This is the lower body of a 3.3 kg vacuuming and mopping robot that crosses 15 mm thresholds. 50,000 a year. Datum: floor between the wheels, y backward.

- Top frame: lands at z 74.6; radius 167.2 about y 2.2 ahead of y 34, 173 behind; screws at z 65: (±132.5, −82), (±148, 57), (±104, 123).
- Wheel arms: journals 29 and 8 mm at y −56, z 35; room x 104 to 143.6, y −72.6 to 38. Separate housings close them from above.
- Brush deck: x −101 to 97, y −43 to 15; 3 mm pivots at y −66, z 24.
- Battery, 134 × 38 × 37, y −78, changed from below; its socket at (71, −70), from z 43 up.
- Caster: stem 8.1, y −128, swings within 41 mm.
- Side brushes: (±104, −100). Mops: 6 mm spindles at (±66, 97), sealed; raised, they reach z 20.
- Rear: contacts (x ±22, z 39.5), water inlet (x −60, z 56).
- Bumper: ends at y 30, moves back 4 mm.
- Blower: 44 mm, in a 49 mm boot, along y at x 0, z 49, from y 90 to 146; blows out through the rear wall.
- Water tank: x −96 to −36, y 121 to 153.5, all within radius 167.5, which cuts its outer corner; 8.6 mm overflow at (−46, 143). Pump: screws at z 32, (46, 146), (84, 128); feeds the mops at (±36, 113).
- Main board: z 58, screws (±38, −133), (±56, −78). Camera: z 36, screws (±50, −146), looks out through the front wall. Counterweight: 16 mm high, over the caster, screws (±16, −128).
- Sensors: cliff, 14 × 8, (±33, −148), (±155, −10); carpet, 16 mm, (−42, −114); wall, z 45, (−155, −51); dock, 6 mm, x 0, z 39.5. Speaker: 20 mm, (42, −114).

Nearly everything drops in from above, so the chassis is one open tub of ABS, 2.4 mm thick, drawn upright. Only the openings in the rear wall need a slide.

The floor lies at z 12. Behind the wheels it steps up to 21, which lets the mops rise. At the nose it climbs at 29° from y −156, so a threshold lifts the robot instead of stopping it.

Each wheel well carries the lower halves of the arm's two bearings, bored 29.3 and 8.3 mm and split at z 35. The arm is laid in and its housing closes the bearing, with no shaft to thread through.

The battery sits in a pocket open below, walled off from the drives. The caster turns in a sleeve of 8.4 mm bore over a 44 mm well.

Round each mop spindle a groove, 8.3 mm across and 2 mm deep, takes an O-ring. Frame screws hide in deep wells, which also tie floor and top together.

CAD program (CadQuery, mm):

```python
"""Chassis."""

import math
import cadquery as cq

WALL, THIN = 2.4, 2.0  # large and small mouldings
DRAFT = 0.5
PLAY = 0.2
BOSS, PILOT, CLEAR, PILOT_DEPTH = 6.2, 2.3, 3.2, 8.6  # for 2.9 x 9.5 thread-forming screws
SMALL_BOSS = 4.6
SMALL_PILOT = 1.7
SMALL_DEPTH = 6.0
GLUE = 0.1
BODY_R = 173
CHASSIS_DRAFT = 0.7
FLOOR_Z = 12
TAIL_Z = 21
DECK_Z = 74.6
FLOOR_TOP = FLOOR_Z + WALL
TAIL_TOP = TAIL_Z + WALL
NOSE_CIRCLE = (167.2, 2.2)  # the chassis behind the bumper: radius, centre y
BUMPER_END = 30
BUMP = 4
FRAME_SCREWS, FRAME_SCREW_Z = [(s * x, y) for s in (1, -1) for x, y in ((132.5, -82), (148, 57), (104, 123))], 65
BLOWER_Y = (90, 146)
BLOWER_Z = 49
SADDLES = (100, 122)
BOOT_D = 49
BOOT_L = 42.6
BOOT_LIP = 4.2
BATTERY_HALF, BATTERY_Y, BATTERY_ROOF = 68, (-98, -58.5), 52.4
BATTERY_SOCKET = (-70, 43)
CHIN_Y, CHIN_SLOPE = -156, 29  # the belly rises to the nose, and rides up thresholds
HATCH_SCREWS = [(77, -83), (-77, -83)]
BOARD_Z = 58
BOARD_SCREWS = [(s * x, y) for s in (1, -1) for x, y in ((38, -133), (56, -78))]
CAMERA_SCREWS, CAMERA_Z = [(50, -146), (-50, -146)], 36
CLIFFS = [(33, -148, 0), (-33, -148, 0), (155, -10, 90), (-155, -10, 90)]
SPEAKER, CARPET = (42, -114), (-42, -114)
WALL_SENSOR = (199, 45)  # bearing round the nose circle, seat height
CONTACT_X = 22
CONTACT_Z = 39.5
CONTACT_FOOT = (159.5, 32.5)
CONTACT_PILOT_DEPTH = 10  # under the thin plates
REFILL = (-60, 56)
WATER_BACK = 153.5
OVERFLOW = (-46, 143)
OVERFLOW_D = 8.6
PUMP_SCREWS, PUMP_Z = [(46, 146), (84, 128)], 32
DRIPS = [(36, 113), (-36, 113)]
CASTER_Y = -128
CASTER_ROOF = 31
WEIGHT_H, WEIGHT_X = 16, 16  # the counterweight over the caster: high, its screws
CASE_H = 12  # every gear case: floor 0 to 2, cover from 12
WHEEL_STAGES = [(0.5, 10, 42, 0.4), (0.7, 12, 48, 0.3), (0.8, 12, 43, 0.3)]  # 60:1
SIDE_STAGES = [(0.5, 10, 60, 0.4), (0.5, 10, 60, 0.4)]  # 36:1
MOP_STAGES = [(0.5, 10, 60, 0.4), (0.6, 10, 60, 0.4)]  # 36:1
WHEEL_D = 70
ARM_DROP = 30
ARM_POSTS = [(14, 19), (14, -19), (72, 14.6), (72, -14.6)]
WELL_X, WELL_Y = (104, 143.6), (-72.6, 38)
HOUSING_SCREWS = [(97.5, -74), (150.5, -32), (150.5, 22)]
FLOAT_Y, FLOAT_Z, FLOAT_X, FLOAT_SCREW = -66, 24, (76, 80), (84.4, -70.8)
SIDE_AT = (104, -100)
SIDE_HEADING = 40
MOP_AT = (66, 97)
SPINDLE_D = 6
SEAL_GROOVE, SEAL_DEEP = 8.3, 2  # for an O-ring 6 x 1.5, whose drag holds the spindle while the cam lifts a wet mop


def sin(degrees):
    return math.sin(math.radians(degrees))


def cos(degrees):
    return math.cos(math.radians(degrees))


def tan(degrees):
    return math.tan(math.radians(degrees))


def polar(r, degrees):
    return r * cos(degrees), r * sin(degrees)


def reach(stages):
    """How far the last shaft of a train lies from its motor."""
    return sum(m * (a + b) / 2 for m, a, b, _ in stages)


ARM = reach(WHEEL_STAGES)
AXLE_Z = WHEEL_D / 2
SIDES = (1, -1)  # the robot's left, and its right


def usual_draft(z0, z1):
    """Faces up to 3 high take none."""
    return DRAFT if abs(z1 - z0) > 3.01 else 0


def block(x0, x1, y0, y1, z0, z1, r=0, draft=None):
    """A rectangle with corner radius r, laid at z0 and extruded to z1. It narrows on the way by its draft."""
    draft = usual_draft(z0, z1) if draft is None else draft
    w, h = x1 - x0, y1 - y0
    if draft < 0:  # drawn at its wide end
        out = abs(z1 - z0) * tan(-draft)
        w, h, r = w + 2 * out, h + 2 * out, r + out if r else 0
        z0, z1, draft = z1, z0, -draft
    outline = cq.Sketch().rect(w, h)
    if r:
        outline = outline.vertices().fillet(r)
    return cq.Workplane("XY", origin=((x0 + x1) / 2, (y0 + y1) / 2, z0)).placeSketch(outline).extrude(z1 - z0, taper=draft)


def blocks(w, h, places, z0, z1, r=0, draft=None):
    solids = [block(x - w / 2, x + w / 2, y - h / 2, y + h / 2, z0, z1, r, draft).val() for x, y in places]
    return cq.Workplane(obj=cq.Compound.makeCompound(solids))


def discs(d, places, z0, z1, draft=None):
    """Discs, laid at z0 and extruded to z1. They narrow on the way by their draft."""
    draft = usual_draft(z0, z1) if draft is None else draft
    h, foot, way = abs(z1 - z0), cq.Vector(0, 0, z0), cq.Vector(0, 0, z1 - z0)
    if draft:
        solid = cq.Solid.makeCone(d / 2, d / 2 - h * tan(draft), h, foot, way)
    else:
        solid = cq.Solid.makeCylinder(d / 2, h, foot, way)
    return cq.Workplane(obj=cq.Compound.makeCompound([solid.moved(cq.Location((x, y, 0))) for x, y in places]))


def bosses(part, places, root, tip, small=False):
    """Screw bosses, their pilots 12 deep at most."""
    way = math.copysign(1, tip - root)
    depth = min(max(abs(tip - root), SMALL_DEPTH if small else PILOT_DEPTH), 12)
    return (
        part.union(discs(SMALL_BOSS if small else BOSS, places, root - way * 0.5, tip, DRAFT))
        .cut(discs(SMALL_PILOT if small else PILOT, places, tip, tip - way * depth, DRAFT if depth > 9 else 0))
    )


def wells(part, places, mouth, tip, bore, floor=THIN):
    """Deep screw wells: hollow cones from a wall's outer face to a floor with a clearance hole."""
    way = math.copysign(1, tip - mouth)
    return (
        part.union(discs(bore + 2 * THIN, places, tip, mouth + way, -DRAFT))
        .cut(discs(bore, places, tip - way * floor, mouth - way * 0.2, -DRAFT))
        .cut(discs(CLEAR, places, tip, tip - way * floor, 0))
    )


def posts(part, places, mouth, tip, bore, small=False):
    """Tall hollow posts, each crowned by a screw boss."""
    shoulder = tip - (SMALL_DEPTH if small else PILOT_DEPTH)
    part = (
        part.union(discs(bore + 2 * THIN, places, shoulder, mouth + 1, -DRAFT))
        .cut(discs(bore, places, shoulder - THIN, mouth - 0.2, -DRAFT))
    )
    return bosses(part, places, shoulder, tip, small)


def body(inset, z):
    """The chassis' outline from the deck down to z: full behind the bumper's ends, set back under the bumper."""
    r, y = NOSE_CIRCLE
    shoulder = BUMPER_END + BUMP + inset
    rear = discs(2 * (BODY_R - inset), [(0, 0)], DECK_Z, z, CHASSIS_DRAFT).intersect(
        block(-200, 200, shoulder, 200, DECK_Z, z, draft=CHASSIS_DRAFT)
    )
    return discs(2 * (r - inset), [(0, y)], DECK_Z, z, CHASSIS_DRAFT).union(rear)


def tail(out, z0, z1):
    """The space behind the belly."""
    return block(-100 - out, 100 + out, 29 - out, 210, z0, z1, draft=3).union(
        block(-210, 210, 42 - out, 210, z0, z1, draft=3)
    )


def chin(y, z):
    slope = tan(CHIN_SLOPE)
    return (
        cq.Workplane("YZ")
        .polyline([(y + 5, z - 5 * slope), (y - 20, z + 20 * slope), (y - 20, 0)])
        .close()
        .extrude(100, both=True)
    )


def well(s, out, draft):
    xs = sorted((s * (WELL_X[0] - out), s * (WELL_X[1] + out)))
    return block(*xs, WELL_Y[0] - out, WELL_Y[1] + out, FLOOR_TOP, AXLE_Z, 2 + out, draft)


def pivot_seat(d, x):
    """The half bearing that the chassis gives to an arm."""
    return cq.Workplane("YZ", origin=(x, -ARM, AXLE_Z)).circle((d + 1.5 * PLAY) / 2).extrude(4, both=True)


def case_ears(at, heading, stages):
    """The end screws of an upright gear case, which runs at this heading from its motor to its last shaft."""
    m, _, z, _ = stages[-1]
    ends = [polar(x, heading) for x in (-reach(stages) - 14.5 - 4.5, m * z / 2 + 3 + 4.5)]
    return [(at[0] + x, at[1] + y) for x, y in ends]


def water(out):
    return block(-96 - out, -36 + out, 121 - out, WATER_BACK + out, TAIL_TOP, TAIL_TOP + 3)


def hatch(out, z0, z1):
    return block(-83 - out, 83 + out, HATCH_SCREWS[0][1] - 6 - out, HATCH_SCREWS[0][1] + 6 + out, z0, z1, 4).union(
        block(-BATTERY_HALF - 3 - out, BATTERY_HALF + 3 + out, BATTERY_Y[0] - 1.5 - out, BATTERY_Y[1] + 1.5 + out, z0, z1, 2)
    )


def arm_stop_y():
    """The edge of the floor that the arm's lower post meets at full drop."""
    x, z = ARM_POSTS[1]
    y, z = x * cos(ARM_DROP) + z * sin(ARM_DROP), z * cos(ARM_DROP) - x * sin(ARM_DROP)
    return y - ARM - math.sqrt((SMALL_BOSS / 2 + 0.3) ** 2 - (FLOOR_Z - AXLE_Z - z) ** 2)


def cliffs(w, h, z0, z1):
    window = block(-w / 2, w / 2, -h / 2, h / 2, z0, z1).val()
    return cq.Workplane(
        obj=cq.Compound.makeCompound([window.moved(cq.Location((x, y, 0), (0, 0, 1), a)) for x, y, a in CLIFFS])
    )


inside = body(WALL, FLOOR_TOP).cut(chin(CHIN_Y + WALL * tan(CHIN_SLOPE / 2), FLOOR_TOP))
chassis = (
    body(0, FLOOR_Z)
    .cut(chin(CHIN_Y, FLOOR_Z))
    .cut(tail(0, FLOOR_Z, TAIL_Z))  # raised tail over the mops
    .cut(inside.cut(tail(WALL, FLOOR_TOP, TAIL_TOP)))
)

# opening for the camera's bezel
bezel = (
    cq.Workplane("XZ", origin=(0, -135, 0))
    .polyline([(80, 26), (81, DECK_Z + 1), (-81, DECK_Z + 1), (-80, 26)])
    .close()
    .extrude(35)
    .edges("|Y")
    .edges("<Z")
    .fillet(4)
)
chassis = chassis.cut(bezel)

wall_sensor = (
    block(NOSE_CIRCLE[0] - 6, NOSE_CIRCLE[0] + 6, -7, 7, WALL_SENSOR[1], WALL_SENSOR[1] + DECK_Z, draft=-DRAFT)
    .rotate((0, 0, 0), (0, 0, 1), WALL_SENSOR[0])
    .translate((0, NOSE_CIRCLE[1], 0))
)
chassis = chassis.cut(wall_sensor)

# wheel wells
for s in SIDES:
    xs = sorted((s * (WELL_X[0] + 0.5), s * (WELL_X[1] - 0.5)))
    chassis = (
        chassis.union(well(s, WALL, DRAFT).cut(well(s, 0, -DRAFT)))
        .cut(block(*xs, arm_stop_y(), WELL_Y[1] - 0.5, FLOOR_Z, FLOOR_TOP, 1))
        .union(discs(3.4, [(s * (WELL_X[1] + 1.4), WELL_Y[0] - 1.4)], FLOOR_TOP, AXLE_Z - 1))  # ties the well's corner to the wall
        .cut(pivot_seat(29, s * (WELL_X[0] - 1)))
        .cut(pivot_seat(8, s * (WELL_X[1] + 1)))
    )
chassis = bosses(chassis, [(s * x, y) for s in SIDES for x, y in HOUSING_SCREWS], FLOOR_TOP, AXLE_Z)

# brush deck: opening, pivot saddles, rests
chassis = chassis.cut(block(-101.3, 97, -43, 15, FLOOR_Z, FLOOR_TOP, 3)).union(
    blocks(WALL, 12, [(s * (FLOAT_X[1] + 1.5), FLOAT_Y - 1) for s in SIDES], FLOOR_TOP, FLOAT_Z + 1.6)
)
chassis = bosses(chassis, [(s * FLOAT_SCREW[0], FLOAT_SCREW[1]) for s in SIDES], FLOOR_TOP, FLOAT_Z + 1.6)
for s in SIDES:
    saddle = (
        cq.Workplane("YZ", origin=(s * FLOAT_X[1], 0, 0))
        .polyline([
            (FLOAT_Y - 1.6, FLOAT_Z - 1.6),
            (FLOAT_Y + 1.6, FLOAT_Z - 1.6),
            (FLOAT_Y + 1.65, FLOAT_Z + 3),
            (FLOAT_Y - 1.65, FLOAT_Z + 3),
        ])
        .close()
        .extrude(s * (89 - FLOAT_X[1]))
        .edges("|X")
        .edges("<Z")
        .fillet(1.5)
    )
    chassis = chassis.cut(saddle)
chassis = chassis.union(blocks(8, THIN, [(s * sum(FLOAT_X) / 2, -48) for s in SIDES], FLOOR_TOP, 17))

# battery pocket, open below, with the hatch's rebate
chassis = (
    chassis.union(hatch(WALL, FLOOR_TOP, FLOOR_TOP + THIN))
    .union(block(-BATTERY_HALF - WALL, BATTERY_HALF + WALL, BATTERY_Y[0] - WALL, BATTERY_Y[1] + WALL,
                 FLOOR_TOP + THIN, BATTERY_ROOF + WALL, 3))
    .cut(hatch(PLAY, FLOOR_Z, FLOOR_Z + THIN))
    .cut(block(-BATTERY_HALF, BATTERY_HALF, *BATTERY_Y, FLOOR_Z + THIN, BATTERY_ROOF, 1))
    .cut(blocks(12, 12, [(BATTERY_HALF, BATTERY_SOCKET[0])], BATTERY_ROOF + WALL, BATTERY_SOCKET[1], 2))  # for its socket
    .union(discs(BOSS, HATCH_SCREWS, FLOOR_TOP + THIN, FLOOR_Z + 13))
    .cut(discs(PILOT + 0.1, HATCH_SCREWS, FLOOR_Z, FLOOR_Z + THIN + PILOT_DEPTH, CHASSIS_DRAFT))
)

# caster well and sleeve
caster = [(0, CASTER_Y)]
chassis = (
    chassis.union(discs(44 + 2 * WALL, caster, FLOOR_TOP, CASTER_ROOF + WALL))
    .union(discs(13, caster, CASTER_ROOF + WALL, 45))
    .cut(discs(44, caster, FLOOR_Z, CASTER_ROOF))
    .cut(discs(8.4, caster, CASTER_ROOF, 45))
)
chassis = bosses(chassis, [(s * WEIGHT_X, CASTER_Y) for s in SIDES], CASTER_ROOF + WALL, CASTER_ROOF + WALL + WEIGHT_H - 0.1)

# side brush and mop drives
side_ears = [p for s in SIDES for p in case_ears((s * SIDE_AT[0], SIDE_AT[1]), 90 - s * (90 - SIDE_HEADING), SIDE_STAGES)]
mop_ears = [p for s in SIDES for p in case_ears((s * MOP_AT[0], MOP_AT[1]), 90 + s * 90, MOP_STAGES)]
chassis = bosses(chassis, side_ears, FLOOR_TOP, FLOOR_TOP + CASE_H)
chassis = bosses(chassis, mop_ears, TAIL_TOP, TAIL_TOP + CASE_H)
mops = [(s * MOP_AT[0], MOP_AT[1]) for s in SIDES]
chassis = (
    chassis.cut(discs(12.4, [(s * SIDE_AT[0], SIDE_AT[1]) for s in SIDES], FLOOR_Z, FLOOR_TOP))
    .union(discs(12, mops, TAIL_Z, TAIL_Z - 0.8))
    .cut(discs(SEAL_GROOVE, mops, TAIL_TOP - SEAL_DEEP, TAIL_TOP))  # O-ring groove
    .cut(discs(SPINDLE_D + 0.6, mops, TAIL_Z - 1, TAIL_TOP, 0))
)

# water: tank fence, overflow, pump, drip nozzles
fence = water(1.8).cut(water(PLAY)).intersect(discs(328, [(0, 0)], TAIL_TOP, TAIL_TOP + 3))
chassis = chassis.cut(discs(OVERFLOW_D + 2 * PLAY, [OVERFLOW], TAIL_Z, TAIL_TOP)).union(fence)
chassis = bosses(chassis, PUMP_SCREWS, TAIL_TOP, PUMP_Z)
chassis = (
    chassis.union(discs(3, DRIPS, TAIL_TOP, TAIL_TOP + 7))  # for 2.5 x 4 hose
    .cut(discs(1.4, DRIPS, TAIL_Z, TAIL_TOP + 7, 0))
)

# blower saddles, charging plates
plate_screws = [(s * CONTACT_X, CONTACT_FOOT[0]) for s in SIDES]
blower = cq.Workplane("XZ", origin=(0, SADDLES[1] + 3, BLOWER_Z)).circle((BOOT_D - 0.4) / 2).extrude(SADDLES[1] - SADDLES[0] + 6)
chassis = (
    chassis.union(blocks(56, THIN, [(0, y) for y in SADDLES], TAIL_TOP, BLOWER_Z - 6))
    .cut(blower)
    .union(blocks(4.4, THIN, [(s * BOOT_D / 2, BLOWER_Y[0] + BOOT_L - BOOT_LIP + 1) for s in SIDES],
                  TAIL_TOP, BLOWER_Z + 3))  # stops behind the boot
    .union(discs(BOSS, plate_screws, TAIL_TOP, CONTACT_FOOT[1]))
    .cut(discs(PILOT, plate_screws, CONTACT_FOOT[1], CONTACT_FOOT[1] - CONTACT_PILOT_DEPTH))
)

# sensors, speaker, board, camera
speaker_holes = [SPEAKER] + [(SPEAKER[0] + x, SPEAKER[1] + y) for x, y in (polar(5.5, a) for a in range(0, 360, 60))]
chassis = (
    chassis.union(cliffs(17, 11, FLOOR_TOP, FLOOR_TOP + 3))
    .union(discs(23, [SPEAKER], FLOOR_TOP, FLOOR_TOP + 3))
    .union(discs(19, [CARPET], FLOOR_TOP, FLOOR_TOP + 3))
    .cut(cliffs(14 + GLUE, 8 + GLUE, FLOOR_TOP, FLOOR_TOP + 3))
    .cut(discs(20 + GLUE, [SPEAKER], FLOOR_TOP, FLOOR_TOP + 3))
    .cut(discs(16 + GLUE, [CARPET], FLOOR_TOP, FLOOR_TOP + 3))
    .cut(cliffs(11, 5, FLOOR_Z, FLOOR_TOP))
    .cut(discs(13, [CARPET], FLOOR_Z, FLOOR_TOP))
    .cut(discs(2.5, speaker_holes, FLOOR_Z, FLOOR_TOP))
)
chassis = posts(chassis, BOARD_SCREWS[::2], FLOOR_Z, BOARD_Z, 4.6, small=True)
chassis = bosses(chassis, BOARD_SCREWS[1::2], BATTERY_ROOF + WALL, BOARD_Z, small=True)
chassis = chassis.union(discs(SMALL_BOSS + 2, BOARD_SCREWS[1::2], BATTERY_ROOF + 0.2, BATTERY_ROOF - 1.2))  # shuts these screws off from the cells
chassis = bosses(chassis, CAMERA_SCREWS, FLOOR_TOP, CAMERA_Z)
chassis = wells(chassis, [p for p in FRAME_SCREWS if p[1] < 0], FLOOR_Z, FRAME_SCREW_Z, 6.4)
chassis = wells(chassis, [p for p in FRAME_SCREWS if p[1] > 0], TAIL_Z, FRAME_SCREW_Z, 6.4)

# ports in the back wall, drawn in (x, z) and turned upright
back = (-152 - 0.01, -200)
ports = (
    blocks(13, 11, [(CONTACT_X, CONTACT_Z), (-CONTACT_X, CONTACT_Z)], *back, r=2, draft=-DRAFT)
    .union(discs(12, [REFILL], *back, -DRAFT))
    .union(blocks(3.5, 17, [(x, 59) for x in range(-28, 29, 7)], *back, r=1.5, draft=-DRAFT))
    .rotate((0, 0, 0), (1, 0, 0), 90)
    .cut(discs(2 * BODY_R - 10, [(0, 0)], 0, 90, 0))
)
chassis = chassis.cut(ports).cut(
    discs(6 + GLUE, [(0, CONTACT_Z)], -168, -200, 0).rotate((0, 0, 0), (1, 0, 0), 90)
)

result = chassis
```
